Pupils push this wheel centre on a plain axle and clamp it by hand.

Datum: the tyre's middle plane; plus is outward.
- Tyre: soft TPE, free bore 29 mm, with a bead from 5.5 to 8 at each side. Stretched on by hand.
- Axle: steel, 4.0 mm, from the inner side; its end must come to rest at +1.1.
- Wing nut on the inner side: thread M9 × 1 from −2.2 to −7.2, then a cone, 12° a side, narrowing to 5.7 across at −11.2. Its flange, 24 across, turns inside the wheel centre from −4.7 to −6.3.
- A gear's hub on the axle ends at −12.8.
- The joint must carry 0.07 N m and slip at about 0.1, to spare the gears.
- Wheel load 1.1 N, and falls from a desk.
- 30,000 a year.

The nut's cone calls for jaws, so a stem behind the web becomes a collet. Two crossed slits, 1.4 wide, run from its end at −10.5 to −2 and leave four jaws. Their bore is 3.96 over the last 3.2 mm, a light spring grip on the axle; behind that it opens to 4.2 and narrows to 4.1 at the floor, so the axle slides. A closed floor at +1.1 sets the wheel's place.

The M9 thread ends at −6, and a matching cone follows. To slip at 0.1 N m the jaws must give 50 N of friction at the axle's surface. That depends on the hand that tightens the nut, so it needs a trial.

The tyre's beads sit on 30 mm, stretched by 1. A band 31.6 across and 10.8 wide stands between them and keeps the tyre central.

ABS moulds accurately and is tough enough for the jaws. The mould parts in the middle, with the gate under the tyre. The slits cut the thread, so their blades would lock a sleeve that unscrews; the thread's sleeve is split in line with a slit instead, and its halves open by 2 mm each inside the dish. The bore's pin, 0.13 a side larger behind the jaws, draws after that and springs them.

CAD program (CadQuery, mm):

```python
"""Rim."""

import math
import cadquery as cq

GRID = 15
DRAFT = 0.5
SLOPE = math.tan(math.radians(DRAFT))
LEAD_IN = 0.3
TRACK = 87.5
DRIVE_Y = GRID
MOTOR_W = 20
AXLE_D = 4
END_PLAY = 0.15
AXLE_L = 40
RIM_D, RIM_W, DISH_D, RIM_WEB, RIM_BOSS_D, RIM_BOSS_TOP = 30, 16.2, 25.2, 2, 7, 2.9
RIM_BAND_D, RIM_BAND_W = 31.6, 10.8   # between the tyre's beads
COLLET_D, COLLET_PITCH, COLLET_THREAD, COLLET_END = 9, 1, -6, -10.5
COLLET_TIP_D, COLLET_CONE, COLLET_SLIT, COLLET_ROOT = 6, 12, 1.4, -2
JAW_L, JAW_GRIP, COLLET_BORE = 3.2, 0.04, 4.1


def turned(*points):
    """A profile of (radius, height) points, revolved about Z."""
    return cq.Workplane("XZ").polyline(points).close().revolve(360, (0, 0), (0, 1))


FRAME_OUT = MOTOR_W / 2
WHEEL_Y = TRACK / 2 - DRIVE_Y
RIM_SEAT = AXLE_L - FRAME_OUT - END_PLAY - WHEEL_Y   # the wheel is pushed on until the axle meets this floor


def cone_r(z):
    """Of the collet's jaws, and of the wing nut that closes them."""
    return COLLET_TIP_D / 2 + (z - COLLET_END) * math.tan(math.radians(COLLET_CONE))


def make_rim():
    r, w, dish, web, band, boss = RIM_D / 2, RIM_W / 2, DISH_D / 2, RIM_WEB / 2, RIM_BAND_D / 2, RIM_BOSS_D / 2
    upper = [(0, web), (dish - 0.4, web), (dish, w), (r - 0.3, w), (r, w - 0.3), (r, RIM_BAND_W / 2), (band - 0.1, RIM_BAND_W / 2 - 0.5)]
    lower = [(x, -z) for x, z in reversed(upper)]
    rim = turned(*upper, (band, 0), *lower).edges(cq.selectors.RadiusNthSelector(0)).fillet(1.5)
    rim = rim.union(turned((0, 0), (boss + 0.1, 0), (boss, RIM_BOSS_TOP - 0.2), (boss - 0.2, RIM_BOSS_TOP), (2, RIM_BOSS_TOP), (2, RIM_BOSS_TOP - 0.7), (0, RIM_BOSS_TOP - 0.7)))
    thread, jaw, guide, neck = COLLET_D / 2, (AXLE_D - JAW_GRIP) / 2, COLLET_BORE / 2, COLLET_THREAD - COLLET_PITCH / 2
    rim = rim.union(turned((0, -web), (thread, -web), (thread + (COLLET_THREAD + web) * SLOPE, COLLET_THREAD), (cone_r(neck), neck), (cone_r(COLLET_END), COLLET_END), (0, COLLET_END)))
    rim = rim.cut(turned((0, COLLET_END), (jaw + LEAD_IN, COLLET_END), (jaw, COLLET_END + LEAD_IN), (jaw, COLLET_END + JAW_L), (guide + (RIM_SEAT - COLLET_THREAD) * SLOPE, COLLET_THREAD),
                         (guide, RIM_SEAT), (0, RIM_SEAT)))
    slit = (
        cq.Workplane("XY", origin=(0, 0, COLLET_END))
        .rect(2 * COLLET_D, COLLET_SLIT)
        .extrude(COLLET_ROOT - COLLET_END, taper=DRAFT)
    )
    return rim.cut(slit).cut(slit.rotate((0, 0, 0), (0, 0, 1), 90))


result = make_rim()
```
